Two of these rings grip the toothed wheel of a small robot brake, one on each face, so that after a sudden stop the wheel slips and spares the gear. The shaft through them is 16.96 mm in diameter, a stop pin comes in to 12.8 mm from its axis, springs press the stack with 33 N, and the wheel must slip at 0.22 to 0.26 N m in all, from up to 3,000 rpm, with shims available to trim the springs. The steel faces on either side are flat and dry; 9,000 rings are needed a year.

Slip torque depends on friction and mean radius, so those come first. A dry phenolic brake facing has a handbook friction of about 0.35. With a 17.2 mm bore and a 24 mm outside the mean radius is 10.3 mm, and two faces give 2 × 0.35 × 33 × 0.0103 = 0.24 N m, the middle of the band.

The bore clears the shaft by 0.24 mm, so the ring floats and needs no fixing. The outside is 0.8 mm clear of the stop pin with the ring centred, and still nearly 0.7 mm with it floated right over. Pressure is 33/220 = 0.15 MPa, which is low for a facing.

It is laser-cut from 0.6 mm sheet and needs no mould. Real friction varies from batch to batch, so each brake's slip is measured and shimmed.

The model, in build123d:

```python
"""Small friction washer."""

from types import SimpleNamespace
from build123d import *

SHOULDER_OFFSET = 140.5
WRIST_OFFSET = 102.5
PITCH = {2: 0.4, 2.5: 0.45, 3: 0.5, 4: 0.7, 6: 1, 8: 1.25}
BREAK = 0.3
FLANGE_LIP = 1
FLANGE_LEDGE = 0.7
BAND_SEAT = 1.2
SLIDER_WALL = 1.2
SLEEVE_HEAD = 2
SLEEVE_SHANK = 1.6
SLEEVE_WALL = 1
CAP_STANDOFF = 30
TIE_POST_INSET = 3
TIE_POST_ASIDE = 3
BEARING_WIDTH, BEARING_SECTION, SEAL_WIDTH = 7, 6, 4  # 68 series
PLATE_DEPTH = 13
PLATE_PILOT = 6
PLATE_LIP = 3
LUG_THICKNESS = 6
PRESSURE_PLATE = 0.76
FRICTION_WASHER = 0.6
WHEEL_THICKNESS = 1.8
BRAKE_STROKE = 3
PIN_CLEAR = 0.8
TAIL_PLAY = 0.2
BRAKE_SPRINGS = 3
CARRIER_SPIGOT = 1.5
FLANGE_PILOT = 3.5
CAM_HUB = 4.5
SOLENOID = (13, 18, 16)
SOLENOID_GAP = 0.2
ENCODER_WIDTH = 4.5
ENCODER_HUB = 2.7
ENCODER_GAP = 0.5
RING_GAP = 1.21
READER = (8, 16, 4.5)
READER_EDGE = 2.5
LARGE = SimpleNamespace(
    name="Large", offset=SHOULDER_OFFSET, rated=83, peak=207, speed=150, ratio=121,
    barrel=120, land=118, front=-64, port=67.5, rim=48, blend=2.5, crease=(-35, -62.3, -57),  # crease: at the sides, under the port, opposite
    top=81, cap_wall=2.5, cap_edge=8, bead=7, cap_circle=92, board=106, board_circle=88, standoff=22,  # the motor's socket hangs over the solenoid
    register=113, register_depth=5.5, circle=100, places=16, screw=4, screw_length=16, washer=(8, 0.8), gap=6.5, keyhole=8.6, twist=8, face_ring=88,
    pockets=(16, 19, 42, 46, 55.5), rib=3, boss=7, pocket_corner=2, channel=13, channel_floor=52, window=(20, 38, 33),
    gear=110, gear_length=24.5, gear_circle=102, gear_screws=12, gear_screw_length=40, gear_pilot=86, gear_ring=92, spline=63, clamp=6, output_seal=92,
    output=85, output_circle=77, output_pairs=8, output_split=90 / 8, output_screw_length=14, cam_screw=2.5, cam_screws=6, cam_hub=30, inner_seal=37,
    carrier=95, carrier_flange=5.5, shoulder=6.5, plate=108, plate_top=41, plate_screw=3, lead_slot=(18, 8),
    stator=85, stack=23, winding=5.5, stator_rim=2.2, stator_bore=63, rotor_bore=51, stack_front=-6,
    journal=30, track=28, shaft_seal=35, shaft_bore=17, tail=25, flats=24, circlip=(23.9, 1.2, 3, 4.4), wheel=46, tooth=5, encoder=36,
    bore_ring=(42.8, 1.5, 2.3), shaft_ring=(29.2, 1.5, 2.3),  # flat snap rings of the fixed bearing: groove, thickness, width
    preload=(35, 41.6, 0.5), preload_free=4, preload_fitted=2, preload_force=75,  # wave spring of the floating bearing: bore, outside, strip
    wave=(26, 35, 0.3), wave_free=2.8, wave_fitted=1, wave_force=45, shim=(25, 35, 0.5),  # nested brake springs, and their DIN 988 shim; the wheel slips at 1.54 N m
    tube=16, tube_bore=12, tube_bearing=(15, 21, 4), ring_seat=14, hub=40, hub_circle=32, bundle=3.8, inlet=28, outlet=38, inlet_net="+48V",
    sockets=dict(J3=(40, 338), J4=(30, 312), J5=(33, 228), J6=(32, 165), J7=(33, 78), J8=(27, 50), J9=(28, 200)))  # radius and angle on the board
SMALL = SimpleNamespace(
    name="Small", offset=WRIST_OFFSET, rated=9.6, peak=34, speed=180, ratio=101,
    barrel=79, land=77, front=-45, port=48, rim=33, blend=2.5, crease=(-25, -42.5, -38),
    top=64, cap_wall=2.2, cap_edge=2.8, bead=5, cap_circle=58, board=69, board_circle=55, standoff=20,
    register=72, register_depth=5.5, circle=62, places=12, screw=3, screw_length=14, washer=(6, 0.6), gap=6, keyhole=6.9, twist=10, face_ring=52.5,
    pockets=(10.5, 12.5, 24.5, 27.3, 34.5), rib=2, boss=6, pocket_corner=1.5, channel=9, channel_floor=33.5, window=(13, 24.2, 17),
    gear=70, gear_length=16, gear_circle=64, gear_screws=8, gear_screw_length=30, gear_pilot=51, gear_ring=56, spline=35, clamp=6, output_seal=56,
    output=50, output_circle=44, output_pairs=4, output_split=15, output_screw_length=14, cam_screw=2, cam_screws=4, cam_hub=22, inner_seal=28,
    carrier=59, carrier_flange=4.5, shoulder=6, plate=70, plate_top=27, plate_screw=2.5, lead_slot=(13, 6),
    stator=50, stack=14, winding=4, stator_rim=1.6, stator_bore=35, rotor_bore=26, stack_front=-7,
    journal=20, track=19, shaft_seal=27, shaft_bore=11, tail=17, flats=16, circlip=(16.2, 1, 2.3, 3.8), wheel=30, tooth=3.5, encoder=24,
    bore_ring=(32.6, 1.2, 1.75), shaft_ring=(19.4, 1.2, 1.75),
    preload=(26.4, 31.6, 0.4), preload_free=3, preload_fitted=1.6, preload_force=50,
    wave=(17.4, 24, 0.15), wave_free=2.4, wave_fitted=0.9, wave_force=11, shim=(17, 24, 1),  # the wheel slips at 0.24 N m
    tube=10, tube_bore=7, tube_bearing=(9, 14, 4.5), ring_seat=8.5, hub=28, hub_circle=20, bundle=2.8, inlet=14, outlet=27, inlet_net="+48V_IN",
    sockets=dict(J3=(26, 338), J4=(27, 318), J5=(21, 228), J6=(19, 165), J7=(18.5, 72), J8=(18, 32), J9=(17.5, 197)))
for m in (LARGE, SMALL):  # stations along the axis, from the output to the cap
    m.floor = m.port - m.register_depth
    m.mate = m.port - m.offset
    m.face = m.mate - m.register_depth
    m.lip = m.mate + FLANGE_LIP
    m.back = m.lip + FLANGE_LEDGE
    m.ring = m.lip + m.gap
    m.out = m.ring - 1
    m.pilot_end = m.out + FLANGE_PILOT
    m.hub_end = m.pilot_end - SEAL_WIDTH - BREAK
    m.cam = m.out + CAM_HUB
    m.nose = m.cam + 4
    m.gear_front = m.ring + m.clamp
    m.gear_back = m.gear_front + m.gear_length
    m.carrier_front = m.gear_back - CARRIER_SPIGOT
    m.seat = m.gear_back + m.carrier_flange
    m.room = m.seat + m.shoulder
    m.seal_front = m.carrier_front + 1
    m.preload_floor = m.seal_front + SEAL_WIDTH + 0.5
    m.front_bearing = m.preload_floor + m.preload_fitted
    m.motor_floor = m.front_bearing + BEARING_WIDTH
    m.winding_top = m.stack_front + m.stack + m.winding
    m.plate_front = m.plate_top - PLATE_DEPTH
    m.plate_lip = m.plate_top - PLATE_LIP
    m.rear_bearing = m.plate_lip - BEARING_WIDTH
    m.carrier_end = m.plate_front + PLATE_PILOT
    m.brake_seat = m.plate_top
    m.wheel_front = m.brake_seat + PRESSURE_PLATE + FRICTION_WASHER
    m.wheel_back = m.wheel_front + WHEEL_THICKNESS
    m.wheel_root = m.wheel - 2 * BRAKE_STROKE
    m.pin_z = m.wheel_front + WHEEL_THICKNESS / 2
    m.solenoid_floor = m.pin_z - SOLENOID[2] / 2 - SOLENOID_GAP
    m.wave_seat = m.wheel_back + FRICTION_WASHER + PRESSURE_PLATE
    m.shim_seat = m.wave_seat + m.wave_fitted + (BRAKE_SPRINGS - 1) * m.wave[2]
    m.clip = m.shim_seat + m.shim[2]
    m.motor_ring = m.clip + m.circlip[1]
    m.clip_groove = (m.clip - 0.1, m.motor_ring)
    m.bore_groove = (m.rear_bearing - m.bore_ring[1] - 0.05, m.rear_bearing + 0.05)
    m.shaft_groove = (m.plate_lip - 0.05, m.plate_lip + m.shaft_ring[1] + 0.05)
    m.lug_top = m.motor_ring + (ENCODER_HUB + ENCODER_WIDTH - READER[2]) / 2  # a reader's middle faces the middle of its magnet rim
    m.lug_height = m.lug_top - m.plate_top
    m.shaft_end = m.motor_ring + ENCODER_WIDTH
    m.tail_bearing = m.shaft_end - m.tube_bearing[2]
    m.output_ring = m.shaft_end + RING_GAP
    m.tube_start = m.face + SLEEVE_HEAD + SLEEVE_SHANK + 0.4
    m.tube_end = m.output_ring + ENCODER_WIDTH
    m.board_z = m.plate_top + m.standoff
    m.cap_seat = m.plate_top + CAP_STANDOFF
    m.ledge = m.land - 2 * (BAND_SEAT + SLIDER_WALL)
    m.bearing = m.journal + 2 * BEARING_SECTION
    m.motor_bearing = (m.journal, m.bearing, BEARING_WIDTH)
    m.hub_boss = m.tube + 4
    m.neck = m.bundle + 2 * SLEEVE_WALL
    m.lead_radius = (m.stator + m.stator_bore) / 4 - 0.75
    m.plate_circle = (m.carrier + m.stator) / 2
    m.reader_radius = m.encoder / 2 + ENCODER_GAP
    m.post_radius = m.wheel / 2 + 3.5
    m.reader_back = m.post_radius + READER_EDGE
    m.lug_inside = m.wheel / 2 + PIN_CLEAR
    m.lug_outside = m.lug_inside + LUG_THICKNESS
    m.brake_radius = m.lug_outside + SOLENOID_GAP
    m.flat = m.carrier / 2 + 0.5  # rear plate and board leave the wires a way past
    m.tie_post = (m.flat - TIE_POST_INSET, TIE_POST_ASIDE)
    m.thread = m.screw_length - m.washer[1] - (m.back - m.face) + 1.5 * PITCH[m.screw] + 0.15


def corners(profile):
    """A profile of (diameter, z) or (diameter, z, chamfer) as plain (radius, z) points."""
    points, out = [Vector(p[0] / 2, p[1]) for p in profile], []
    for k, p in enumerate(profile):
        beside = (points[k - 1], points[(k + 1) % len(points)])
        out += [points[k] + (q - points[k]).normalized() * p[2] for q in beside] if len(p) > 2 else [points[k]]
    return [(p.X, p.Y) for p in out]


def turned(profile, mode=Mode.ADD):
    """Revolves a profile about Z."""
    with BuildSketch(Plane.XZ) as section:
        Polygon(*corners(profile), align=None)
    revolve(section.sketch, Axis.Z, mode=mode)


def annulus(bore, outside, start, end):
    return [(bore, start), (outside, start), (outside, end), (bore, end)]


def round_piece(profile):
    with BuildPart() as piece:
        turned(profile)
    return piece.part


m = SMALL

result = round_piece(annulus(m.tail + TAIL_PLAY, m.wheel_root, 0, FRICTION_WASHER))
```
